The electrical gear of a mobile robot, about 10 kg, is wired on the bench on one upright carrier and then set into the cabinet. Design that carrier. u counts across from the middle, v up from the cabinet's floor.

All gear stands on the front and is held by M4 screws: two amplifiers at u = ±127 and ±253, v = 290; a computer at u = ±103, v = 290; a 540 mm rail at u = -262, 7 and 262, v = 97; two heavy units at u = -12 and 155, v = 29 and 165. A lead bundle with a 44 mm grommet passes at u = 0, v = 199. Two aluminium earth tabs are welded behind, at u = ±240, v = 317.

The floor has M5 threads 26 mm behind the front face, at u = ±60 and ±200. Stay below v = 420, and within 50 mm behind the front face. Stops reach 5 m/s². 200 a year.

One bend does the job: an upright face of 540 x 400 mm with a 40 mm foot turned back under it, where nothing stands over the floor screws. It is laser-cut and folded in 5052, which bends without cracking and takes the welded aluminium tabs.

The thickness comes from the threads. At 4 mm, an M4 thread has nearly six turns, so each unit goes on from the front without nuts. At 2 mm it would have under three. Strength is no issue: a hard stop and the overhanging gear give about 13 N·m at the bend, or 13,000 / 1,440 = 9 MPa.

The width matches the rail, whose end screws sit 8 mm from the edges. The foot has four 5.5 mm holes. Thirteen M4 threads and the 44 mm lead hole lie where the units and the bundle need them.

The part in build123d (millimetres):

```python
"""Mounting wall, in the robot's coordinates: y is u, z is v + 213 (the cabinet's floor is at z = 213), and the front face is at x = 4 and looks toward +x."""

import math
from collections import namedtuple
from build123d import *

PANEL = 4
CABINET_LOW = 207
PLATE = 6
CABINET_FLOOR = CABINET_LOW + PLATE
BOARD_WALL_X, BOARD_WALL, RAIL_Z, RAIL_L = 0, (540, 400, 40), 310, 540
PITCH = {2.5: 0.45, 3: 0.5, 4: 0.7, 5: 0.8, 6: 1, 8: 1.25, 10: 1.5, 12: 1.75}
CLEAR = {2.5: 2.9, 3: 3.4, 4: 4.5, 5: 5.5, 6: 6.6, 8: 9, 10: 11}  # ISO 273 medium
HEAD = {2.5: 4.5, 3: 5.5, 4: 7, 5: 8.5, 6: 10, 8: 13, 10: 16}  # ISO 4762
UP = (0, 0, 1)
DOWN = (0, 0, -1)
EAST = (1, 0, 0)
NORTH = (0, 1, 0)
ABOUT_X, ABOUT_Y = Plane((0, 0, 0), NORTH, DOWN), Plane.XY  # for profiles of (radius, length) about those axes
DRILL_POINT = math.tan(math.radians(20))


def corners(points):
    """A closed outline as (point, None) or (point, middle of the arc that leads to it). A third number rounds a corner, or chamfers it if negative."""
    out = []
    for before, here, after in zip(points[-1:] + points[:-1], points, points[1:] + points[:1]):
        p, size = Vector(here[:2]), here[2] if len(here) > 2 else 0
        a, b = (Vector(before[:2]) - p).normalized(), (Vector(after[:2]) - p).normalized()
        half = math.radians(a.get_angle(b)) / 2
        if size > 0:
            run = size / math.tan(half)
            out += [(p + a * run, None), (p + b * run, p + (a + b).normalized() * (size / math.sin(half) - size))]
        else:
            out += [(p - a * size, None), (p - b * size, None)] if size else [(p, None)]
    return out


def outline(points, plane=Plane.XY):
    path = corners(list(points))
    edges = [Edge.make_line(a, b) if mid is None else Edge.make_three_point_arc(a, mid, b) for (a, _), (b, mid) in zip(path[-1:] + path[:-1], path) if (a - b).length > 1e-6]
    return plane * Face(Wire(edges))


def prism(points, low, high, plane=Plane.XY, mode=Mode.ADD):
    extrude(outline(points, plane.offset(low)), high - low, dir=plane.z_dir, mode=mode)


def spun(profile, axis):
    return Solid.revolve(outline(profile, {"x": ABOUT_X, "y": ABOUT_Y, "z": Plane.XZ}[axis]), 360, {"x": Axis.X, "y": Axis.Y, "z": Axis.Z}[axis])


Bore = namedtuple("Bore", "kind at way d depth blind head over", defaults=(False, 0, 0))


def plain(at, way, d, depth):
    return Bore("plain", Vector(at), Vector(way), d, depth)


def tapped(at, way, m, depth, blind=False):
    """Through a wall of that depth, or blind for a screw that goes in so far."""
    return Bore("tapped", Vector(at), Vector(way), m, round(depth + (1.5 * PITCH[m] + 0.3) * blind, 1), blind)


def core_drill(hole):
    """Diameter and full depth of the drill that goes first."""
    if hole.kind == "tapped":
        return round((hole.d - PITCH[hole.d]) * 20 + 0.4) / 20, hole.depth + (1.5 * PITCH[hole.d] + 0.2) * hole.blind
    if "reamed" in hole.kind:
        return hole.d - 0.2, hole.depth + (hole.blind and hole.kind == "reamed")
    return (hole.d if hole.kind in ("plain", "sunk") else CLEAR[hole.d]), hole.depth


def hole_solid(hole):
    core, depth = core_drill(hole)
    if hole.kind == "counterbored":
        steps = [(HEAD[hole.d] / 2 + 0.5, 0), (HEAD[hole.d] / 2 + 0.5, hole.head), (core / 2, hole.head), (core / 2, depth)]
    elif hole.kind == "countersunk":
        steps = [(1.12 * hole.d + 0.1, 0), (core / 2, 1.12 * hole.d + 0.1 - core / 2), (core / 2, depth)]
    else:
        steps = [(hole.d / 2, 0), (hole.d / 2, hole.depth), *([(core / 2, hole.depth), (core / 2, depth)] if depth > hole.depth else [])]
    return Plane(hole.at, z_dir=hole.way) * spun([(0, 0), *steps, (0, depth + hole.blind * core / 2 * DRILL_POINT)], "z")


def drill(holes):
    add([hole_solid(hole) for hole in holes], mode=Mode.SUBTRACT)


def frame(at, z, x=None):
    return Location(Plane(at, x_dir=x, z_dir=z))


def point(place, at=(0, 0, 0)):
    return (place * Pos(*at)).position


def heading(place, way=UP):
    return point(place, way) - point(place)


def carried(place, holes):
    return [hole._replace(at=point(place, hole.at), way=heading(place, hole.way)) for hole in holes]


def band(path, thickness):
    """The outline of a folded sheet, from its outer face's corners, which turn left."""
    ways = [(Vector(b) - Vector(a)).normalized() for a, b in zip(path, path[1:])]
    normals = [Vector(-w.Y, w.X) for w in ways]
    inward = [normals[0], *((a + b) / (1 + a.dot(b)) for a, b in zip(normals, normals[1:])), normals[-1]]
    bent = lambda k, r: r * (0 < k < len(path) - 1)
    return [*((*p, bent(k, 2 * thickness)) for k, p in enumerate(path)), *[(p[0] + n.X * thickness, p[1] + n.Y * thickness, bent(k, thickness)) for k, (p, n) in enumerate(zip(path, inward))][::-1]]


WALL_SCREWS = [(BOARD_WALL_X - 22, y) for y in (-200, -60, 60, 200)]  # behind the wall, with nothing over them
WALL_UNITS = [("Wheel amplifier", (110, 80, 40), -190, 290, "servo amplifier 48 V 30 A with safe torque off, and a brake output on its 24 V supply", 600), ("Wheel amplifier", (110, 80, 40), 190, 290, "", 0),
              ("Navigation computer", (190, 130, 60), 0, 290, "fanless industrial PC 24 V 60 W with Ethernet switch and wireless client", 2500)]
RAIL_UNITS = [("Main fuse", (36, 90, 70), -246, "fuse holder with 80 A battery fuse, branch fuses of 32, 16, 10 and 2 x 2 A and return terminals", 300),
              ("Contactor", (54, 90, 85), -195, "DC contactor 80 V 100 A with mirror contact, coil 24 V with suppressor", 700), ("Contactor", (54, 90, 85), -135, "", 0),
              ("Drive fuses", (54, 90, 70), -75, "fuse holder with branch fuses of 40 A, 3 x 25 A and 4 x 3 A and return terminals", 300),
              ("Converter", (60, 120, 100), -12, "DC/DC converter 48 V to 24 V 20 A", 1200), ("Safety controller", (90, 100, 100), 69, "safety controller 24 V, two channels, with safe fieldbus and a safety relay for 60 V 3 A", 600),
              ("Charger", (70, 120, 100), 155, "rectifier of the inductive charger 58 V 30 A, with heat sink and fan", 1500),
              ("Brake chopper", (40, 110, 90), 216, "brake chopper 63 V with resistor for 1 kJ a stop and thermal cut-out", 700),
              ("Control fuses", (30, 90, 70), 254, "fuse holder with branch fuses of 6, 4 and 1 A and return terminals", 120)]
RAIL_UP, WALL_WAY_UP, WALL_WAY_D = RAIL_Z - CABINET_FLOOR, 199, 44
RAIL_SCREWS = [-RAIL_L / 2 + 8, 7, RAIL_L / 2 - 8]


def unit_screws(size):
    return [(side * (size[0] / 2 + 8), 0) for side in (1, -1)]


def rail_ears(size, grams):
    """A heavy unit is screwed to the wall as well, above and below the rail."""
    return [side * (size[1] / 2 + 8) for side in (1, -1) if grams > 1000]


EAR_SCREWS = [(y, RAIL_UP + up) for _, size, y, _, grams in RAIL_UNITS for up in rail_ears(size, grams)]
WALL_FACE = frame((BOARD_WALL_X + PANEL, 0, CABINET_FLOOR), EAST, NORTH)
WALL_HOLES = carried(WALL_FACE, [tapped((u, v, 0), DOWN, 4, PANEL) for u, v in [*((y + du, up) for _, size, y, up, *_ in WALL_UNITS for du, _ in unit_screws(size)), *((y, RAIL_UP) for y in RAIL_SCREWS), *EAR_SCREWS]])

(w, h, foot), face = BOARD_WALL, BOARD_WALL_X + PANEL
with BuildPart() as part:
    prism(band([(face - foot, CABINET_FLOOR), (face, CABINET_FLOOR), (face, CABINET_FLOOR + h)], PANEL), -w / 2, w / 2, Plane.XZ)
    drill([*WALL_HOLES, *(plain((x, y, CABINET_FLOOR), UP, CLEAR[5], PANEL) for x, y in WALL_SCREWS), *carried(WALL_FACE, [plain((0, WALL_WAY_UP, 0), DOWN, WALL_WAY_D, PANEL)])])

result = part.part
```
